If a carton clamp loses its air, this part keeps the carton from falling. It swings 90° under the carton's edge and back out.

Datum is its shaft: ø16, with a flat 6 from the axis and 254 long. Bearing blocks stand at both ends of the flat; their corners reach 26 from the axis, and the shaft ends with them. A drive crank, 20 wide, lies on this part and is screwed through it to the same flat, 7 to 27 from the middle.

Swung in: the carton's side is 35 from the axis and its underside 67 below. Swung out: nothing may hang lower than that underside, since the carton may stand on a conveyor. The hook swings only while the clamp holds the carton lifted by at least 30.

It carries up to 210 N, half the load during acceleration. Hands and cardboard touch it daily. Two per clamp, 600 a year.

The shape is an L that hangs from the shaft and turns in under the carton. From 3 mm stainless sheet it is one laser-cut blank with its bends on a single line, made in one stroke. Stainless needs no paint that would rub off on cartons.

Swung in, the fingers' upper face lies 67 below the axis and their tips reach 61 across, so 26 mm lie under the carton. Swung out, the tips end 61 below the axis, 6 above the carton's underside. On the way they dip to 93, 26 below the underside, which the lift of 30 allows.

Three fingers, each 46 wide, spread over 378 mm support the edge. The outer two reach past the bearing blocks. The sheet there starts 27 from the axis, so it passes the blocks' corners through the whole swing.

At the bend, 210 N × 55 mm on 138 mm of width gives about 56 MPa. The weakest place is the arm, 30 wide, that carries each outer finger past its block. If the outer two bear the whole load, 105 N × 55 mm twists it with about 69 MPa of shear, which equals 120 MPa of tension, and 304 stainless yields at 210. An arm 17 wide would reach 220 and yield, so the sheet's edge between the fingers lies 57 from the axis. Five M5 screws hold the comb to the flat, and two of them also hold the crank. The fingers' tips and the arms' outer ends are rounded to 5 in the blank, and the outline's edges are broken by 0.5 on both sides: square corners and sharp edges can cut a hand or tear cardboard, even when polished. The edges are then brushed and polished.

The part in build123d (millimetres):

```python
"""Hook comb, drawn swung out: X along the shaft's axis, Y toward the carton, Z up."""

import math
from typing import NamedTuple
from build123d import *

HOOK_BLOCK_X = 138
CORE = {3: 2.5, 4: 3.3, 5: 4.2, 6: 5, 8: 6.8, 10: 8.5, 12: 10.2, 16: 14}
CLEAR = {3: 3.4, 4: 4.5, 5: 5.5, 6: 6.6, 8: 9, 10: 11, 12: 13.5, 16: 17.5, 20: 22}
COUNTERBORE = {4: 8, 5: 10, 6: 11, 8: 15, 10: 18, 12: 20}
UP = (0, 0, 1)


def outline(*corners):
    """A polygon; a corner (x, y, r) is rounded."""
    points, turns = [Vector(c[0], c[1]) for c in corners], []
    for k, (p, c) in enumerate(zip(points, corners)):
        a, b = (points[k - 1] - p).normalized(), (points[(k + 1) % len(points)] - p).normalized()
        r, half = c[2] if len(c) > 2 else 0, math.acos(a.dot(b)) / 2
        turns.append((p + a * (r / math.tan(half)), p + (a + b).normalized() * (r / math.sin(half) - r), p + b * (r / math.tan(half))))
    return joined(turns)


def joined(turns):
    """The face inside arcs (start, middle, end) and the straight lines between them."""
    path = [p for turn in turns for p in turn]
    if sum(a.cross(b).Z for a, b in zip(path, path[1:] + path[:1])) < 0:
        turns = [turn[::-1] for turn in turns[::-1]]
    edges = []
    for (a, m, b), following in zip(turns, turns[1:] + turns[:1]):
        if (a - b).length > 1e-5:
            edges.append(Edge.make_three_point_arc(a, m, b))
        if (b - following[0]).length > 1e-5:
            edges.append(Edge.make_line(b, following[0]))
    face = Face(Wire(edges))
    return face if face.normal_at().Z > 0 else -face


def prism(face, start, end, on=Plane.XY, draft=0, edge=0, bevel=0):
    """A face drawn from start to end along the plane's normal, with draft; the far edge is rounded or bevelled."""
    with BuildPart() as part:
        flat = Pos(0, 0, start) * face
        extrude(flat if end > start else -flat, amount=abs(end - start), taper=draft)
        rim = part.faces().sort_by(Axis.Z)[-1 if end > start else 0].edges()
        if bevel:
            chamfer(rim, bevel)
            levels = (end, end - math.copysign(bevel, end - start))
            rim = [e for e in part.edges() if any(abs(e.position_at(0).Z - z) + abs(e.position_at(0.5).Z - z) < 1 for z in levels)]
        if edge:
            fillet(rim, edge)
    return on.location * part.part.solid()


def turned(*corners, on=Plane.XY):
    """The profile (r, z) turned about the plane's normal."""
    return on.location * Solid.revolve(Plane.XZ * outline(*corners), 360, Axis.Z)


class Holes(NamedTuple):
    """Like holes in one face. d is the drill or the reamer, or the thread where tapped is its depth."""
    spots: list
    out: tuple
    d: float
    depth: float
    tapped: float = 0
    counterbore: tuple = ()
    countersink: float = 0
    reamed: bool = False
    fine: float = 0

    @property
    def core(self):
        """The drill."""
        if self.reamed:
            return round(self.d - (0.2 if self.d < 13 else 0.5), 1)
        return self.d - self.fine if self.fine else CORE[self.d] if self.tapped else self.d

    def places(self, lift=0):
        """Where the screws bear: on the face, or that far above it."""
        return [Plane(Vector(p) + Vector(self.out) * lift, z_dir=self.out).location for p in self.spots]


def clearance(spots, out, m, wall, sunk=0):
    return Holes(spots, out, CLEAR[m], wall + 1, counterbore=(COUNTERBORE[m], sunk) if sunk else ())


def drill(*patterns):
    """Sinks the holes into the part that is being built."""
    tools = []
    for h in patterns:
        r = h.core / 2
        step = h.tapped or h.depth * h.reamed
        wall = [(h.d / 2, -step), (r, -step)] * bool(step) + [(r, -h.depth)] * (step < h.depth)
        if h.counterbore:
            mouth = [(h.counterbore[0] / 2, 0.5), (h.counterbore[0] / 2, -h.counterbore[1]), (h.d / 2, -h.counterbore[1])]
        elif h.countersink:
            mouth = [(h.countersink / 2, 0.5), (h.countersink / 2, 0), (h.d / 2, (h.d - h.countersink) / 2)]
        else:
            mouth = [(h.d / 2, 0.5)]
        tool = turned((0, 0.5), *mouth, *wall, (0, -h.depth - 0.6 * r))
        tools += [place * tool for place in h.places()]
    add(tools, mode=Mode.SUBTRACT)


def level(spots, z):
    return [(*p[:2], z) for p in spots]


HOOK_BLOCK = (20, 40, 36)
EYE_WIDE = 14
HOOK_FLAT = 6
COMB_THICK = 3
COMB_BEND = 3
COMB_ROUND, COMB_BREAK = 5, 0.5  # of the corners and the cut edges that a hand meets
COMB_HALF, COMB_REACH, COMB_LEG, FINGER_X, FINGER_W = HOOK_BLOCK_X - HOOK_BLOCK[0] / 2 - 1.3, 70, 70, (-166, 0, 166), 46
COMB_SPOTS, CRANK_SPOTS = [(x, 0) for x in (-105, -35, 105)], [(EYE_WIDE / 2 + x, 0) for x in (5, 15)]


def comb_corners(tip):
    """The comb seen from above, with its fingers out to tip. The arms that carry the outer fingers past the blocks are 30 wide."""
    w, edge = FINGER_W / 2, FINGER_X[2] + FINGER_W / 2
    half = [(COMB_HALF, 8), (COMB_HALF, -27), (edge, -27, COMB_ROUND), (edge, -tip), (edge - FINGER_W, -tip), (edge - FINGER_W, -57), (w, -57), (w, -tip)]
    return half + [(-x, *rest) for x, *rest in half[::-1]]


def lift(z):
    return Pos(0, 0, z)


top, edge = HOOK_FLAT + COMB_THICK, FINGER_X[2] + FINGER_W
section = outline((8, HOOK_FLAT), (8, top), (-COMB_REACH, top, COMB_BEND + COMB_THICK), (-COMB_REACH, top - COMB_LEG), (COMB_THICK - COMB_REACH, top - COMB_LEG), (COMB_THICK - COMB_REACH, HOOK_FLAT, COMB_BEND))
with BuildPart() as comb:
    add(prism(section, -edge, edge, Plane.YZ))
    add(prism(outline(*comb_corners(COMB_REACH + 1)), -COMB_LEG, top + 1), mode=Mode.INTERSECT)
    fillet(comb.edges().filter_by(Axis.Y).group_by(Axis.Z)[0], COMB_ROUND)  # the fingers' tips
    # The outline on both sides of the sheet: all edges but those through its thickness and the bend's lines, which are a finger wide
    chamfer([e for e in comb.edges() if round(e.length, 3) not in (COMB_THICK, FINGER_W)], COMB_BREAK)
    drill(clearance(level(COMB_SPOTS + CRANK_SPOTS, top), UP, 5, COMB_THICK))

result = comb.part
```
